Needed: the rear end piece of a servo motor, which locates the shaft and carries the encoder. Datum: the stator body's rear face and the shaft axis, rearward positive, mm.

- Body: 80 square with 14.5 corner channels; bore 46, 7 deep; 2 mm spring pin at (36.8, 15.5). Its O-ring needs a flat track from 70.4 to 74.6 diameter.
- Bearing 35 outside, from −3.3 to 7.7. A 45.5 disc plate clamps it with three M2.5 on radius 20 (0°, 120°, 240°); the ring must stand 0.15 proud.
- M4 tie screws at (−35.5, 21.5) and quarter turns, heads seated at 6.7.
- Encoder frame, 60.8 across, on a face at 9: three M2.5 on radius 25.8 (45°, 165°, 285°), 2.4 peg at (0, 27).
- Cover: bore 66.2, O-ring 66 × 1.5, four M3 at (−21.5, 35.5) and quarter turns.
- Earth: M3 screw into a bush at radius 27.4, 105°.
- Loads: 286 N across, 217 N rearward.
- 30,000 a year.

Bearing, encoder and cover must share one axis, so their seats are turned on a single A380 die casting.

The bearing hub reaches forward into the body as a 45.98 pilot, with 0.02 of play. It stops at −3.15, which leaves the ring 0.15 proud for its clamp plate. Rearward thrust meets a shoulder with a 30 mm bore.

Between hub and rim the casting is cored out to a 3 mm web, stiffened by six 2 mm ribs. Bosses stand only where the encoder and earth screws need thread or a seat. At the back, a ring 66 outside, 61 inside and 2.5 high centres the cover outside and the encoder frame inside. Notches open to the sides take the tie screws' heads. The earth screw sits in a well inside that ring, and so behind the cover's seal.

The model, in CadQuery:

```python
"""Rear bracket. Z runs rearward from the motor's front flange face, so the brief's datum, the body's rear face, lies at z = FRAME_END."""

import math
import cadquery as cq

SIDE = 80
HALF = SIDE / 2
FLAT = 25.5  # half the width of a flat, between two corner channels
CHANNEL_R = 6.5
CHANNEL_DRAFT = 1
FRAME_END = 88.3
REAR_END = 97.3
TIE_AT = (-35.5, 21.5)  # the other three follow at quarter turns
COVER_SCREW_AT = (-21.5, 35.5)
TIE_SEAT, TIE_NOTCH_R = 95, 4.6
TIE_HOLE = 4.5
CHAMFER = 0.5
CAST_STOCK = 0.5
CORE_DRAFT = 2.2
CAST_FILLET = 0.8
POCKET_OUT = 35  # radius of the cored pockets
REAR_RIBS, RIB_T = [45 + 60 * k for k in range(6)], 2
REAR_POCKET_FLOOR = 94.3
REAR_LUG_CORE_D, REAR_LUG_CORE_END = 4.8, 91.8
REAR_BEARING = (15, 35, 11)  # 6202: 20,000 h at 3000 r/min under both rated shaft loads and the preload
REAR_BEARING_Z = 85
REAR_SHOULDER = REAR_BEARING_Z + REAR_BEARING[2]
REAR_WEB_BORE = 30
PILOT_PLAY, PILOT_LEAD = 0.02, 0.3  # H7/h6
REAR_PILOT_D = 46
COVER_PILOT_D, COVER_PILOT_BORE, COVER_PILOT_H = 66, 61, 2.5
CLOCK_AT = (36.8, 15.5)
SPRING_PIN_D = 2
PLATE_SCREW_R, FRAME_SCREW_R, FRAME_BOSS_D = 20, 25.8, 6.4  # three M2.5 for the bearing plate, three for the encoder frame
PLATE_NIP = 0.15  # the outer ring stands proud of the hub, so the plate springs onto it with about 500 N
REAR_HUB_START = REAR_BEARING_Z + PLATE_NIP
KEY_AT = (0, 27)
KEY_HOLE = 2.5
KEY_HOLE_DEPTH = 1.5
BUSH_R, BUSH_ANGLE = 27.4, REAR_RIBS[1]  # between two coils
EARTH_SEAT, EARTH_WELL_D, EARTH_BOSS_D = 93.1, 6, 8.6  # for the screw that draws the bush against the rear bracket
COVER_HOLE = 3.4
COVER_SCREW = (3, 10, 5.5, 2, 0.7)
HUB_SCREW = (2.5, 8, 4.5, 1.7, 0.6)


def tan(degrees):
    return math.tan(math.radians(degrees))


def turned(point, degrees):
    c, s = math.cos(math.radians(degrees)), math.sin(math.radians(degrees))
    return point[0] * c - point[1] * s, point[0] * s + point[1] * c


def quarters(point):
    return [turned(point, 90 * k) for k in range(4)]


def level(z):
    return cq.Workplane("XY", origin=(0, 0, z))


def outline(edge):
    """The body's section: a square less its four channels."""
    root = FLAT + (HALF - FLAT) * tan(CHANNEL_DRAFT)
    corner = [(HALF, FLAT), (root, root), (FLAT, HALF)]
    points = [turned(point, 90 * k) for k in range(4) for point in corner]
    return (
        cq.Sketch()
        .polygon([*points, points[0]])
        .vertices(">X or <X or >Y or <Y")
        .fillet(edge)
        .reset()
        .vertices(cq.selectors.BoxSelector((-30, -30, -1), (30, 30, 1)))
        .fillet(CHANNEL_R)
        .reset()
    )


def tie_notches():
    """Room for the tie screws' heads, open to the flat and to the channel."""
    x, y = TIE_AT
    return (
        cq.Sketch()
        .push(quarters((x - TIE_NOTCH_R, y + TIE_NOTCH_R)))
        .rect(4 * TIE_NOTCH_R, 4 * TIE_NOTCH_R)
        .reset()
        .vertices()
        .fillet(TIE_NOTCH_R - 0.1)
        .reset()
    )


def pockets(inner, bosses):
    """Cored pockets between a bearing hub and the wall, parted by ribs. bosses: (place, diameter) each."""
    s = cq.Sketch().circle(POCKET_OUT).circle(inner, mode="s")
    for a in REAR_RIBS[:3]:  # each bar makes two opposite ribs
        s = s.rect(2 * POCKET_OUT + 2, RIB_T, angle=a, mode="s")
    for place, d in bosses:
        s = s.push([place]).circle(d / 2, mode="s").reset()
    return s.clean().vertices().fillet(1.5).reset()


def cored(sketch, mouth, floor):
    """The die's steel for pockets that open at z = mouth: drafted, with round corners at the floor."""
    return (
        level(mouth)
        .placeSketch(sketch)
        .extrude(floor - mouth, taper=CORE_DRAFT)
        .faces(">Z")
        .edges()
        .fillet(CAST_FILLET)
    )


REAR_PARTING = FRAME_END - CAST_STOCK
PLATE_SCREWS = [turned((PLATE_SCREW_R, 0), 120 * k) for k in range(3)]
FRAME_SCREWS = [turned((FRAME_SCREW_R, 0), a) for a in REAR_RIBS[::2]]
BUSH_AT = turned((BUSH_R, 0), BUSH_ANGLE)
REAR_HUB_END = REAR_END + COVER_PILOT_H


def rear_casting():
    back, nose, top = REAR_END + CAST_STOCK, REAR_HUB_START - CAST_STOCK, REAR_HUB_END + CAST_STOCK
    pilot, ring = REAR_PILOT_D + 0.6, COVER_PILOT_D + 2 * CAST_STOCK
    bosses = [*[(place, FRAME_BOSS_D) for place in FRAME_SCREWS], (BUSH_AT, EARTH_BOSS_D)]
    lug_cores = cq.Sketch().push(quarters(COVER_SCREW_AT)).circle(REAR_LUG_CORE_D / 2).reset()
    return (
        level(REAR_PARTING)
        .placeSketch(outline(CAST_FILLET))
        .extrude(back - REAR_PARTING, taper=1.5)
        .cut(level(TIE_SEAT).placeSketch(tie_notches()).extrude(back - TIE_SEAT, taper=-CORE_DRAFT))
        .union(level(nose).circle(pilot / 2).extrude(REAR_PARTING - nose))
        .union(level(back).circle(ring / 2).extrude(top - back))
        .cut(cored(pockets(pilot / 2 + 0.1, bosses), REAR_PARTING, REAR_POCKET_FLOOR))
        .cut(cored(lug_cores, REAR_PARTING, REAR_LUG_CORE_END))
    )


REAR_FRONT_CUT = [(REAR_PILOT_D - PILOT_PLAY - 2 * PILOT_LEAD, REAR_HUB_START), (REAR_PILOT_D - PILOT_PLAY, REAR_HUB_START + PILOT_LEAD), (REAR_PILOT_D - PILOT_PLAY, FRAME_END)]
REAR_BORE_CUT = [(REAR_BEARING[1] + 0.6, REAR_HUB_START), (REAR_BEARING[1], REAR_HUB_START + 0.3), (REAR_BEARING[1], REAR_SHOULDER), (REAR_WEB_BORE, REAR_SHOULDER), (REAR_WEB_BORE, REAR_END)]
REAR_BACK_CUT = [(COVER_PILOT_D - 2 * CHAMFER, REAR_HUB_END), (COVER_PILOT_D, REAR_HUB_END - CHAMFER), (COVER_PILOT_D, REAR_END)]
REAR_WELL_CUT = [(COVER_PILOT_BORE + 2 * CHAMFER, REAR_HUB_END), (COVER_PILOT_BORE, REAR_HUB_END - CHAMFER), (COVER_PILOT_BORE, REAR_END)]

section = [*REAR_FRONT_CUT, (2 * SIDE, FRAME_END), (2 * SIDE, REAR_END), *REAR_BACK_CUT[::-1], *REAR_WELL_CUT, *REAR_BORE_CUT[::-1]]
machined = (
    cq.Workplane("XZ")
    .polyline([(d / 2, z) for d, z in section])
    .close()
    .revolve(360, (0, 0, 0), (0, 1, 0))
)

THROUGH = REAR_END - REAR_BEARING_Z
result = (
    rear_casting()
    .intersect(machined)
    .copyWorkplane(level(REAR_END))
    .pushPoints(quarters(TIE_AT))
    .hole(TIE_HOLE, THROUGH)
    .pushPoints(quarters(COVER_SCREW_AT))
    .hole(COVER_SCREW[0], THROUGH)
    .pushPoints(PLATE_SCREWS + FRAME_SCREWS)
    .hole(HUB_SCREW[0], THROUGH)
    .pushPoints([CLOCK_AT])
    .hole(SPRING_PIN_D, THROUGH)
    .pushPoints([KEY_AT])
    .hole(KEY_HOLE, KEY_HOLE_DEPTH)
    .pushPoints([BUSH_AT])
    .cboreHole(COVER_HOLE, EARTH_WELL_D, REAR_END - EARTH_SEAT, REAR_END - FRAME_END)
)
```
